A loose guide holds a cable's eight wires while two doors push it onto the blades of a data jack. Using x back from the jack's face, y up and z out from its centre: the blades stand in two rows of towers, 2.6 thick, at y ±5.1, rising from a plate at x 19.2 and ending at x 23.5, with wire slots at z ±1.45 and ±4.35. The wires, 1.0 to 1.5 over insulation, must end centred at x 20.9. A fixed post, 1.3 wide at y 0, z 5.3 to 6.3, also reaches x 23.5.

Each door turns about x 13.9, y ±8.7, and has two noses of 0.8 radius at z ±5.4 to ±7.6. Shut, their centres are at x 26.1, y ±1.5. They should move the guide its last 2 mm with an even lever of about 5 mm, then hold it still for the last 2° of closing. Together they push with up to 120 N. The jacket, 5.5 to 7.5 across, arrives along y -1.7. V-0 plastic, 500,000 a year.

The slots must grip wires the same in damp and dry air, and the back must bear 120 N. V-0 polycarbonate is stiff and takes up little water, so I mould it in that.

A 1.1 mm back plate has a wall on each side of each tower row. Every wire lies in a pair of slots, one each side of its blade, 0.95 mm wide to pinch even 1.0 mm insulation, with 1.6 mm mouths. Small rams beside the blades follow the wires into the towers and push them down.

On the back, tracks with a 13 mm crown give the noses their steady 5 mm lever. Near the end each track becomes an arc about its door's hinge, so the door can move on while the guide stays home, 0.2 mm short of the towers' tops.

A 7.6 mm socket in line with the cable seats the jacket, and a ramp leads the pairs inward. One edge rib has a 1.7 mm gap for the post, so the guide goes home one way only.

The model, in FreeCAD:

```python
"""Wire manager."""

import math
import FreeCAD as App
import Part
from FreeCAD import Vector

DRAFT = 0.6
PLAY = 0.1
SIDES = (1, -1)
PIVOT_X = 13.9
PIVOT_Y = 8.7
CAM_X = 26.1
CAM_Y = 1.5
CAM_R = 0.8
COLLAR_Y = -1.7
BORE_H = 6.0
LOWER_BACK = 28.0
IDC_Y, IDC_PITCH = 5.1, 2.9
IDC_Z = [(n - 1.5) * IDC_PITCH for n in range(4)]
IDC_PLACES = [(s * IDC_Y, z) for s in SIDES for z in IDC_Z]
WALL = 1.1
PLATE_X = 19.2
TOWER_TOP = 23.5
TOWER_T = 2.6
POST_W, POST_Z = 1.3, 5.3  # the key: turned round, the manager stands on this post, 3.7 short of home
MANAGER_BACK, MANAGER_W = 24.8, 13.0
CABLE_D, RING_T, RING_H, THROAT_X = 7.6, 1.1, 1.4, 22.5  # a socket for the jacket, in line with the cable
TRACK_Y, TRACK_H, TRACK_R = 3.8, 0.85, 13.0  # crowned tracks: 2 of stroke in 23 degrees, then a dwell for the last 2 degrees
WIRE_SEAT, WIRE_GRIP, WIRE_MOUTH = 21.4, 0.95, 1.6  # parallel slots pinch insulation of 1 to 1.5
RAM_W, RAM_H = 1.1, 0.7
OVERTRAVEL = MANAGER_BACK - WALL - TOWER_TOP  # left when the doors are shut

X_AXIS = Vector(1, 0, 0)
SLOPE = math.tan(math.radians(DRAFT))


def panel(y0, y1, z0, z1, start, end):
    """A rectangle between two pairs of coordinates, narrowing with the draft from start to end along x."""
    y0, y1 = sorted((y0, y1))
    inset = abs(end - start) * SLOPE
    a, b = (0, inset) if end > start else (inset, 0)
    wedge = Part.makeWedge(
        z0 + a, min(start, end), y0 + a, y0 + b, z0 + b,
        z1 - a, max(start, end), y1 - a, y1 - b, z1 - b,
    )
    # the wedge's x, y, z become z, x, y
    wedge.Placement = App.Placement(Vector(0, 0, 0), App.Rotation(Vector(1, 1, 1), -120))
    return wedge


def track(side, high, z):
    """What a cam's nose runs on: a crown, then an arc about the door's pivot, which holds the manager home."""
    crown = Part.makeCylinder(TRACK_R, WALL, Vector(MANAGER_BACK + TRACK_H - TRACK_R, side * TRACK_Y, z))
    dwell = Part.makeCylinder(
        math.hypot(CAM_X - PIVOT_X, PIVOT_Y - CAM_Y) - CAM_R, WALL, Vector(PIVOT_X, side * PIVOT_Y, z)
    )
    under = MANAGER_BACK - WALL
    blank = Part.makeBox(LOWER_BACK - under, high, WALL, Vector(under, min(0, side * high), z))
    return blank.common(crown).common(dwell)


def cable_socket():
    """The jacket's seat; a ramp leads the pairs over the lower row's inner wall."""
    wall, floor, top = TOWER_T / 2 + PLAY - IDC_Y, COLLAR_Y - BORE_H / 2, MANAGER_BACK + RING_H
    ramp = [(THROAT_X, wall), (TOWER_TOP + 0.6, wall), (MANAGER_BACK, floor), (MANAGER_BACK, -CABLE_D), (top, -CABLE_D), (top, CABLE_D), (THROAT_X, CABLE_D)]
    points = [Vector(x, y, -CABLE_D) for x, y in ramp]
    prism = Part.Face(Part.makePolygon(points + points[:1])).extrude(Vector(0, 0, 2 * CABLE_D))
    depth = top - THROAT_X
    seat = Part.makeCone(
        CABLE_D / 2, CABLE_D / 2 + depth * SLOPE, depth, Vector(THROAT_X, COLLAR_Y, 0), X_AXIS
    )
    return seat.common(prism)


half, under, gap = MANAGER_W / 2, MANAGER_BACK - WALL, TOWER_T / 2 + PLAY
high, inner, rim = IDC_Y + gap + WALL, IDC_Y - gap - WALL, PLATE_X + OVERTRAVEL + PLAY

plate = Part.makeBox(WALL, 2 * high, MANAGER_W, Vector(under, -high, -half))
ring_r = CABLE_D / 2 + RING_T
parts = [
    Part.makeCone(ring_r, ring_r - RING_H * SLOPE, RING_H, Vector(MANAGER_BACK, COLLAR_Y, 0), X_AXIS)
]
for s in SIDES:  # a wall on each side of each row of towers, and the cams' tracks
    for y in (inner, high - WALL):
        parts.append(panel(s * y, s * (y + WALL), -half, half, under, rim))
    for z in (-half, half - WALL):
        parts.append(track(s, high, z))
for z in (-half, -WALL / 2, half - WALL):  # a divider between the pairs, and a rib under each pair of tracks
    parts.append(panel(-inner - 0.5, inner + 0.5, z, z + WALL, under, rim + 0.3))
manager = plate.multiFuse(parts).removeSplitter()

slot = POST_W / 2 + 2 * PLAY  # one rib is slotted for the key post
manager = manager.cut(panel(-slot, slot, POST_Z - 1, half + 1, rim, under))

# rams that follow the wires into the towers
rams = []
for y, z in IDC_PLACES:
    for s in SIDES:
        ram_y = y + s * (gap - RAM_H / 2 + 0.1)
        corner = Vector(WIRE_SEAT, ram_y - (RAM_H + 0.2) / 2, z - RAM_W / 2)
        rams.append(Part.makeBox(under - WIRE_SEAT, RAM_H + 0.2, RAM_W, corner))
manager = manager.multiFuse(rams).removeSplitter()

# wire slots with flared mouths
grip, mouth = WIRE_GRIP / 2, WIRE_MOUTH / 2
for z in IDC_Z:
    points = [
        Vector(WIRE_SEAT - grip, -high, z + grip),
        Vector(rim + 0.4, -high, z + grip),
        Vector(rim, -high, z + mouth),
        Vector(rim, -high, z - mouth),
        Vector(rim + 0.4, -high, z - grip),
        Vector(WIRE_SEAT - grip, -high, z - grip),
    ]
    seat = Part.Arc(points[-1], Vector(WIRE_SEAT, -high, z), points[0]).toShape()
    outline = Part.Wire(Part.makePolygon(points).Edges + [seat])
    manager = manager.cut(Part.Face(outline).extrude(Vector(0, 2 * high, 0)))
manager = manager.cut(cable_socket())

result = manager.removeSplitter()
Part.show(result)
```
